The part wanted here hangs under the twist drive in a humanoid's upper arm and holds the elbow. Datum is the elbow axis, running fore and aft. The twist output faces down, 78 mm above it, with a 14 mm pilot and six M3 threads on a 26 mm circle; a 3.5 mm cable comes down through its centre and leaves sideways. The elbow drive is 48 mm in diameter and 48 mm long, centred on the axis, and its output, of the same pattern, faces back. In front, a separate bearing cheek sits on a face 25 mm ahead, with M3 holes 5.5 mm each side of the middle at heights of 30 and 38 mm. The forearm, 48 mm across, folds up to 135°, to the left on one arm and to the right on the other. For its first 68 mm from the axis it is a plate only 19.5 mm thick, from 11.5 mm ahead of the elbow drive's middle to 8 mm behind it. The elbow's peak torque is 24 N m. Forty a year.

One fork should serve both arms, so it is symmetrical from side to side. Each flank is hollowed with a 40 mm radius down to a waist 29 mm wide, which is where the folded forearm comes.

Only the rear arm runs down to the elbow. It is 6 mm thick and takes the output's pilot and six M3 cap screws, their heads sunk flush. The front stops 26 mm above the axis, 2 mm clear of the drive, and offers a flat for the separate cheek. With that cheek off, the forearm and its drive go in from the front.

The cable enters by a 9 mm bore and leaves through a window between the front and rear pillars. The forearm's plate folds into the same window, with 1.5 mm to spare in front and behind. The upper screws are driven from below, so six 7 mm bores run down through the body for their heads and the key.

I mill it from 7075; every hollow is open to a cutter.

CAD program (CadQuery, mm):

```python
"""Elbow fork. Origin: elbow centre."""

import math
import cadquery as cq

UPPER_ARM = 248
SLIP = 0.04
LEAD = 0.3  # lead-in chamfer
PITCH = 0.5  # M3
CLEAR = 3.4
COUNTERBORE = 6.2
HUB_H = 2

# Joint unit S
OD = 48
HUB = 14  # pilot on the output face
OUT_PCD = 26
LENGTH = 48
PORT = 9  # the cover's cable way

FORK_Y = LENGTH / 2 + 1
top = UPPER_ARM - 170


def rim(u, v, r, angle):
    """The point of a circle at that angle."""
    return (u + r * math.cos(angle), v + r * math.sin(angle))


def left(point):
    return (-point[0], point[1])


# Round body
profile = (
    cq.Sketch()
    .polygon([(0, -18), (34, -18), (34, 44), (OD / 2, top - 8), (OD / 2, top), (0, top), (0, -18)])
    .vertices(cq.selectors.NearestToPointSelector((34, 44, 0)))
    .fillet(30)
    .reset()
    .vertices(cq.selectors.NearestToPointSelector((OD / 2, top - 8, 0)))
    .fillet(10)
    .reset()
)
fork = cq.Workplane("XZ").placeSketch(profile).revolve(360, (0, 0, 0), (0, 1, 0))

# Front outline: round the elbow, hollow at the waist, straight at the flange
low = math.atan2(36, 54.5) - math.acos((17.5 + 40) / math.hypot(54.5, 36))
high = math.atan2(top - 8 - 36, 25 - 54.5) - math.acos(-40 / math.hypot(25 - 54.5, top - 8 - 36))
foot = rim(0, 0, 17.5, low)
waist = [rim(54.5, 36, -40, angle) for angle in (low, (low + high) / 2, high)]
front = (
    cq.Workplane("XZ", origin=(0, FORK_Y + 5, 0))
    .moveTo(*foot)
    .lineTo(*waist[0])
    .threePointArc(waist[1], waist[2])
    .lineTo(25, top - 8)
    .lineTo(25, top)
    .lineTo(-25, top)
    .lineTo(-25, top - 8)
    .lineTo(*left(waist[2]))
    .threePointArc(left(waist[1]), left(waist[0]))
    .lineTo(*left(foot))
    .threePointArc((0, -17.5), foot)
    .close()
    .extrude(2 * FORK_Y + 11)
)
fork = fork.intersect(front)

# Room for the joint between the cheeks
room = (
    cq.Workplane("YZ")
    .polyline([
        (-40, 44), (-FORK_Y, 44), (-FORK_Y, 26), (-13, 26), (-13, top - 14),
        (9.5, top - 14), (9.5, 26), (LENGTH / 2, 26), (LENGTH / 2, -20), (-40, -20),
    ])
    .close()
    .extrude(30, both=True)
    .edges("|X")
    .edges(">Z")
    .fillet(5)
)
fork = fork.cut(room)

# Pilot bore and screw holes of the cheek that sits on the elbow's output
fork = (
    fork.copyWorkplane(cq.Workplane("XZ", origin=(0, LENGTH / 2, 0)))
    .cskHole(HUB + SLIP, HUB + SLIP + 2 * LEAD, 90, depth=6)
    .copyWorkplane(cq.Workplane("ZX", origin=(0, LENGTH / 2 + 6, 0)))
    .polarArray(OUT_PCD / 2, 90, 360, 6)
    .cboreHole(CLEAR, COUNTERBORE, 3, depth=6)
)

# Flange: pilot bore with its lead-in, and cable way
fork = (
    fork.copyWorkplane(cq.Workplane("XY", origin=(0, 0, top)))
    .cboreHole(PORT, HUB + SLIP, HUB_H + 0.5, depth=20)
    .faces(">Z")
    .edges(cq.selectors.RadiusNthSelector(0))
    .chamfer(LEAD)
)

# Flange screws, with their heads reached from below
fork = (
    fork.copyWorkplane(cq.Workplane("XY", origin=(0, 0, top)))
    .polarArray(OUT_PCD / 2, 0, 360, 6)
    .hole(CLEAR, 3)
    .copyWorkplane(cq.Workplane("XY", origin=(0, 0, top - 3)))
    .polarArray(OUT_PCD / 2, 0, 360, 6)
    .hole(7, 57)
)

# Tapped holes for the elbow cheek: blind with room under the screw and the tap
depth = 8 - 3 + 1.5 * PITCH
core = 1.5 - PITCH / 2
tapped = (
    cq.Workplane("XY")
    .polyline([
        (0, 0), (1.5, 0), (1.5, depth), (core, depth),
        (core, depth + 2 * PITCH), (0, depth + 2 * PITCH + 0.6 * core),
    ])
    .close()
    .revolve(360, (0, 0, 0), (0, 1, 0))
)
for x in (-5.5, 5.5):
    for z in (30, 38):
        fork = fork.cut(tapped.translate((x, -FORK_Y, z)))

result = fork
```
